Two arms reach forward from a trolley's front beam and carry the tip of its plastic nose, with a camera mount inside. Each arm must meet the following, with x forward from the beam's face and y up from the beam's underside:

- The beam is 40 mm high, with slots for M5 nuts at y 10 and 30.
- A thin floor sheet lies against the arm's underside, at y 0.
- The camera mount stands on the arm from x 174 forward, at y 6. An M4 screw comes up through floor and arm into the mount at x 190.
- The nose's skin begins at x 205.
- Load: a hand leaning on the tip, 50 N down on each arm at x 190.
- 40 a year.

A cantilever needs height at its root and little at its tip, and a profile cut from plate gives that directly. The rib is laser-cut from 10 mm 6061, drilled through its edges in a jig and anodised.

At the beam it has a post 37 mm high and 11 mm thick, screwed into the upper slot at y 30. The tip load levers about the lower edge, so the higher slot gives the screw the longer arm: 50 × 190 / 30 = 317 N.

From 20 mm high at the post the rib tapers to 6 mm at x 167. From there it runs level to x 197, as a seat for the mount, and stops 8 mm short of the skin.

The stress is 13 MPa at the root and at most 21 MPa, near x 147, where the taper is still 7.8 mm high. The underside is one straight line, so the floor lies flat against it.

The part in build123d (millimetres):

```python
"""Nose rib. Carries the nose's tip and the front of its floor."""

from collections import namedtuple
from build123d import *

X, Y, Z = Vector(1, 0, 0), Vector(0, 1, 0), Vector(0, 0, 1)
PITCH = {3: 0.5, 4: 0.7, 5: 0.8, 6: 1, 8: 1.25, 12: 1, 16: 1}  # M12 and M16 are fine threads
CLEAR = {3: 3.4, 4: 4.5, 5: 5.5}
GRID, BEAM = 20, 40
RIB = 10
RIB_LENGTH = 197
RIB_POST = (11, 37)
RIB_ROOT = 20
RIB_TIP = 6
RIB_SCREW = 190
RIB_BOLT = (BEAM + GRID) / 2


def outline(corners):
    """A flat face through (x, y) corners; a third number rounds that corner."""
    with BuildSketch() as sketch:
        with BuildLine():
            Polyline(*[corner[:2] for corner in corners], close=True)
        make_face()
        for x, y, radius in (corner for corner in corners if len(corner) == 3):
            fillet(sketch.vertices().sort_by_distance((x, y, 0))[0], radius)
    return sketch.sketch.face()


def chamfered(corners):
    """The (radius, z) corners of a turned piece; a third number chamfers that corner."""
    points = []
    for before, corner, after in zip([corners[-1], *corners], corners, [*corners[1:], corners[0]]):
        here = Vector(corner[:2])
        if len(corner) == 2:
            points.append(here)
        else:
            points += [here + (Vector(other[:2]) - here).normalized() * corner[2] for other in (before, after)]
    return [(point.X, point.Y) for point in points]


def half_section(corners):
    return Plane.XZ * outline(chamfered(corners))


Bore = namedtuple("Bore", "kind at along d depth blind sink")


def bores(kind, d, depth, along, points, blind=False, sink=0):
    """Holes that are drilled, reamed or tapped from each point; sink is a countersink's diameter."""
    return [Bore(kind, Vector(point), along, d, depth, blind, sink) for point in points]


def pilot(bore):
    """Diameter and depth of the drill that opens a hole."""
    if bore.kind == "tap":
        return round(bore.d - PITCH[bore.d] + 0.01, 1), bore.depth + bore.blind * 1.6 * PITCH[bore.d]
    if bore.kind == "ream":
        return round(20 * (bore.d - 0.1)) / 20, bore.depth + bore.blind * 0.6
    return bore.d, bore.depth


def drilled(holes):
    """The room that these holes take."""
    rooms = []
    for bore in holes:
        radius, (core, reach) = bore.d / 2, pilot(bore)
        wall = [(bore.sink / 2, 0), (radius, bore.sink / 2 - radius)] if bore.sink else [(radius, 0)]
        step = [(core / 2, bore.depth), (core / 2, reach)] if reach > bore.depth else []
        with BuildPart() as room:
            revolve(half_section([(0, 0), *wall, (radius, bore.depth), *step, (0, reach + bore.blind * 0.3 * core)]), Axis.Z)
        rooms.append(Plane(bore.at, z_dir=bore.along) * room.part.solid())
    return rooms


RIB_HOLES = bores("drill", CLEAR[5], RIB_POST[0], X, [(0, RIB_BOLT, RIB / 2)]) + bores("drill", CLEAR[4], RIB_TIP, Y, [(RIB_SCREW, 0, RIB / 2)])
RIB_BACK = [(RIB_POST[0], RIB_ROOT, 4), (*RIB_POST, 2), (0, RIB_POST[1])]
RIB_OUTLINE = [(0, 0), (RIB_LENGTH, 0), (RIB_LENGTH, RIB_TIP), (RIB_LENGTH - 30, RIB_TIP), *RIB_BACK]

with BuildPart() as rib:
    extrude(outline(RIB_OUTLINE), RIB, dir=Z)
    add(drilled(RIB_HOLES), mode=Mode.SUBTRACT)

result = rib.part
```
